Cover for a signal-contact block, and upper guide for the bar that shows whether the contactor is closed. Heights are from the ledges that the plate rests on, in mm; the block's top is at 1.4.

- Block opening: 39 x 17.6, widened to 40.8 x 8.8 across the middle. Dividers 1.2 thick, at the centre and 10 either side, stand up through the plate's level beyond 6 from the long centre line. Within 4.5 of that line they stop at least 4.35 below the ledges.
- Windows for holding the plate: 3.5 wide, 5 either side of centre in both long walls, from 6.3 to 8.5 down.
- Bar: 17.6 x 6, from -1 to 3.2 at rest, travelling 4.5 down. It must stay guided throughout and be easy to press.
- The moving web below it reaches up to -4.6. The moving contacts' frames, from 11.5 to 18.5 either side of centre, reach up to -0.4.
- Fits without tools. 100,000 a year.

The bar's top sinks to 1.3 mm below the ledges, so a plain 1.4 mm plate would lose it. I add a sleeve that reaches 4.1 mm down, just short of the moving web, and the bar keeps 2.8 mm of guidance at full stroke. Above the plate, a horn at each end of the bar rises to 4.1 mm. The long sides stay open there, so a finger can start the bar, but it meets the plate after about 1.8 mm. The other 2.7 mm of the stroke take a narrow tool, such as a screwdriver, that enters the 6.5 mm slot. So the bar as drawn is not easy to press. Its top must stand at 7 mm at rest instead of 3.2, so that it ends at 7 - 4.5 = 2.5 mm, still 1.1 mm above the plate. The horns must then rise to 7.9 mm, to stand 0.9 mm above the bar as they do now and keep flat things from pushing it in.

The opening is 18.35 × 6.5 mm at both mouths and narrows slightly to the middle, because the two mould halves meet there.

Four snap legs, 3 mm wide and 1 mm thick, reach the windows with barbs that stand 0.5 mm past the wall. Over 6.5 mm of length that is a strain of 1.5 × 1 × 0.5 / 6.5² = 1.8%, which unfilled PA6 V0 takes and a glass-filled grade might not. Notches in the long edges clear the dividers.

The part in CadQuery (millimetres):

```python
"""Top plate."""

from math import radians, tan
import cadquery as cq

DRAFT = 0.5
PLAY = 0.25
SEAT = 0.05
LANES = (-15, -5, 5, 15)
BARRIERS = (-10, 0, 10)
NC_LANES = LANES[1:3]
MIDDLE = (0,)
REACH = 4.3
BARB = 0.5
FRAME_D = 3
AUX_SCREW_D = 14.7
CHAMBER_W = 39
CHAMBER_D = 8.8
DIVIDER = 1.2
DIVIDER_D = 6
LID_T = 1.4
RIDGE_D = 4.3
RIDGE_H = 0.6
RIDGE_W = 40.6
BUTTON_W = 17.6
HORN_W = 3
HORN_H = 2.7
LID_LEG_W = 3
LID_LEG_T = 1
LID_LEG_H = 6.5
SLEEVE_W = 20.6
SLEEVE_H = LID_T + HORN_H
AUX_WALL_D = AUX_SCREW_D - REACH


def pair(x):
    return -x, x


def drafted_pad(width, height, length, angle):
    return cq.Workplane("XY").rect(width, height).extrude(length, taper=angle)


def along_z(xs, width, depths, heights, angle=DRAFT):
    """A drafted pad or pocket at each x, extruded from the first height to the second."""
    pad = drafted_pad(width, depths[1] - depths[0], abs(heights[1] - heights[0]), angle)
    if heights[1] < heights[0]:
        pad = pad.rotate((0, 0, 0), (1, 0, 0), 180)
    pad = pad.translate((0, -sum(depths) / 2, heights[0]))
    return cq.Workplane("XY").newObject([pad.val().translate(cq.Vector(x, 0, 0)) for x in xs])


def along_x(x, width, corners):
    """Sketches a side profile of (depth, height) corners at x, and extrudes it both ways."""
    return (
        cq.Workplane("YZ", origin=(x, 0, 0))
        .polyline([(-d, z) for d, z in corners])
        .close()
        .extrude(width / 2, both=True)
    )


edge, lean = CHAMBER_D - 3 * SEAT, LID_LEG_H * tan(radians(DRAFT))
plate = (
    along_z(MIDDLE, CHAMBER_W - PLAY, pair(edge), (0, LID_T))
    .union(along_z(pair((RIDGE_W + BUTTON_W) / 4), (RIDGE_W - BUTTON_W) / 2, pair(RIDGE_D), (0, LID_T + RIDGE_H)))
    .union(along_z(pair((BUTTON_W + HORN_W) / 2 + PLAY), HORN_W, pair(RIDGE_D), (0, LID_T + HORN_H)))
    .union(along_z(MIDDLE, SLEEVE_W, pair(RIDGE_D), (0, -SLEEVE_H)))  # guides the bar over its whole stroke
)
for mouth in LID_T + HORN_H, -SLEEVE_H:
    plate = plate.cut(along_z(MIDDLE, BUTTON_W + 3 * PLAY, pair(FRAME_D + PLAY), (mouth, 0)))
notch = DIVIDER_D - PLAY / 2
for depths in (notch, AUX_WALL_D), (-AUX_WALL_D, -notch):
    plate = plate.cut(along_z(BARRIERS, DIVIDER + PLAY, depths, (LID_T, 0)))

# snap legs
leg = [(edge, 0), (edge + lean, -LID_LEG_H), (CHAMBER_D + BARB, -LID_LEG_H), (CHAMBER_D + BARB, -LID_LEG_H - PLAY),
       (edge, -LID_LEG_H - LID_T), (edge - LID_LEG_T + 2 * lean, -LID_LEG_H - LID_T), (edge - LID_LEG_T, 0)]
for x in NC_LANES:
    for side in pair(1):
        plate = plate.union(along_x(x, LID_LEG_W, [(side * d, z) for d, z in leg]))

result = plate
```
